- Carries the magnet ring of a small brushless motor and turns the input of a strain-wave gear, in a joint of a walking exoskeleton.
- Positions along the axis, from the gear end:
  - aluminium gear hub, bore 8 mm, 0 to 8 mm; from 6.5 mm on it has a cross slot 8.3 mm wide
  - ball bearings 10 × 19 × 5 at 9.5 to 14.5 and 31 to 36 mm
  - magnet ring, bore 16 mm, 15.5 to 27.5 mm, bonded on
- A sensor rod, 4 mm thick, passes right through on the axis and turns slowly with the joint.
- Torque up to 0.57 N m in both directions, at up to 4,800 rpm.
- It must centre the gear hub without play, also when the drive is 50 K warm.
- Runs in grease.
- 300 a year.

The rod needs a hollow shaft. A 5 mm bore leaves it 0.5 mm all round, and leaves a wall of only 1.5 mm under the 8 mm hub seat. That calls for steel: 42CrMo4, turned, with the hub and bearing seats ground.

The hub seat is 8.035 mm, a press fit that centres the hub. Aluminium grows more than steel, and 50 K takes about 0.005 mm of that grip. Two milled flats, 8.2 mm across, stand in the hub's slot and drive it even if the press fit relaxes.

The bearings sit on 10.005 mm against 12 mm shoulders. The magnet ring slides on to 15.96 mm, which leaves room for adhesive, and stops at a 19 mm collar 1 mm thick.

From the far end the bore is opened to 7 mm for 25 mm. This takes weight out of the thick middle and still leaves 1.5 mm under the bearing.

The part in build123d (millimetres):

```python
"""Rotor shaft. z runs along the axis from the gear end, which lies at z = 21.5."""

from collections import namedtuple
from build123d import *

PILOT_PLAY = 0.04
LEAD_IN = 0.4
BALL_BORE = 10
BALL_W = 5
BALL_Z = (31, 52.5)
WAVE_Z = (23.5, 29.5)
STACK_Z = (37, 49)
STUB_D, ROTOR_BORE, SHAFT_BORE = 8, 16, 5
BALL_SEAT, WAVE_SEAT = BALL_BORE + 0.005, STUB_D + 0.035  # ground
STUB_Z = (21.5, 28)
FLATS = 8.2
SLOT_CUTTER = 3
PITCH = {2: 0.4, 3: 0.5, 4: 0.7, 5: 0.8, 6: 1.0}
REAM_RUN, DRILL_POINT = 1, 0.3  # a blind reamed hole is drilled 1 deeper; a drill's point is 0.3 of its diameter long
DOWN = (0, 0, -1)
ON_FACE = (Align.CENTER, Align.CENTER, Align.MIN)
Bores = namedtuple("Bores", "mouths way d depth kind blind recess sink pointed", defaults=("drill", False, None, None, False))


def bore(*groups):
    """Drills, taps or reams the piece being built. A blind thread's pilot runs two pitches deeper."""
    for g in groups:
        with Locations(*[Plane(m, z_dir=g.way) for m in g.mouths]):
            Cylinder(g.d / 2, g.depth, align=ON_FACE, mode=Mode.SUBTRACT)
            if g.kind == "tap" and g.blind:
                Cylinder((g.d - PITCH[g.d]) / 2, g.depth + 2 * PITCH[g.d], align=ON_FACE, mode=Mode.SUBTRACT)
            if g.pointed:
                with Locations((0, 0, g.depth)):
                    Cone(g.d / 2, 0, DRILL_POINT * g.d, align=ON_FACE, mode=Mode.SUBTRACT)
            elif g.kind == "ream" and g.blind:
                Cylinder(round(g.d - 0.2, 1) / 2, g.depth + REAM_RUN, align=ON_FACE, mode=Mode.SUBTRACT)
            if g.recess:
                Cylinder(g.recess[0] / 2, g.recess[1], align=ON_FACE, mode=Mode.SUBTRACT)
            if g.sink:
                Cone(g.sink / 2, g.d / 2, (g.sink - g.d) / 2, align=ON_FACE, mode=Mode.SUBTRACT)


def slab(sketch, z0, z1, mode=Mode.ADD, plane=Plane.XY):
    extrude(plane.offset(z0) * sketch, z1 - z0, dir=plane.z_dir, mode=mode)


def outline(corners):
    """A closed outline through corners (x, y, radius)."""
    with BuildSketch(mode=Mode.PRIVATE) as sketch:
        Polygon(*[c[:2] for c in corners], align=None)
        for x, y, r in corners:
            if r:
                fillet(sketch.vertices().sort_by_distance((x, y, 0))[0], r)
    return sketch.sketch


def panel(x0, x1, y0, y1, r=0):
    return outline([(x0, y0, r), (x1, y0, r), (x1, y1, r), (x0, y1, r)])


def turned(profile):
    """The corners of a turned section (diameter, z, chamfer), with the chamfers cut."""
    points = []
    for before, (d, z, *edge), after in zip(profile[-1:] + profile[:-1], profile, profile[1:] + profile[:1]):
        for other in (before, after) if edge else ():
            way = Vector((other[0] - d) / 2, other[1] - z).normalized() * edge[0]
            points.append((d + 2 * way.X, z + way.Y))
        if not edge:
            points.append((d, z))
    return points


def half_section(profile):
    return Plane.XZ * outline([(d / 2, z, 0) for d, z in turned(profile)])


C = LEAD_IN
ROTOR_SHAFT = [(SHAFT_BORE, STUB_Z[0]), (WAVE_SEAT, STUB_Z[0], C), (WAVE_SEAT, STUB_Z[1]), (BALL_SEAT, STUB_Z[1], 0.2), (BALL_SEAT, BALL_Z[0] + BALL_W),
               (BALL_BORE + 2, BALL_Z[0] + BALL_W), (BALL_BORE + 2, STACK_Z[0]), (ROTOR_BORE - PILOT_PLAY, STACK_Z[0], C), (ROTOR_BORE - PILOT_PLAY, STACK_Z[1]),
               (ROTOR_BORE + 3, STACK_Z[1]), (ROTOR_BORE + 3, STACK_Z[1] + 1), (BALL_BORE + 2, STACK_Z[1] + 1), (BALL_BORE + 2, BALL_Z[1]), (BALL_SEAT, BALL_Z[1]),
               (BALL_SEAT, BALL_Z[1] + BALL_W, C), (SHAFT_BORE, BALL_Z[1] + BALL_W)]
ROTOR_SHAFT_BORES = [Bores([(0, 0, BALL_Z[1] + BALL_W)], DOWN, 7, 25, blind=True, pointed=True)]
HUB_FLATS_Z = (STUB_Z[1], WAVE_Z[1] + 0.3)


def curved_slot(slot):
    """Its flanks are radial and flat: at each the cutter runs on past the closed side."""
    section = Plane.XZ * panel(*sorted((slot.wall, slot.mouth)), *slot.z)
    revolve(Rot(0, 0, slot.start) * section, Axis.Z, slot.end - slot.start, mode=Mode.SUBTRACT)
    with BuildSketch(mode=Mode.PRIVATE) as ends:
        with Locations(*[Rot(0, 0, angle) * Pos((slot.wall + slot.mouth) / 2, k * SLOT_CUTTER / 2) for angle, k in ((slot.start, 1), (slot.end, -1))]):
            SlotCenterToCenter(abs(slot.wall - slot.mouth), SLOT_CUTTER)
    slab(ends.sketch, *slot.z, Mode.SUBTRACT)


profile = ROTOR_SHAFT
bores = ROTOR_SHAFT_BORES
slot = None
flats = [HUB_FLATS_Z]

with BuildPart() as part:
    revolve(half_section(profile), Axis.Z)
    bore(*bores)
    if slot:
        curved_slot(slot)
    for z0, z1 in flats:
        for y in (FLATS / 2, -FLATS / 2 - BALL_BORE):
            slab(panel(-BALL_BORE, BALL_BORE, y, y + BALL_BORE), z0, z1, Mode.SUBTRACT)

result = part.part
```
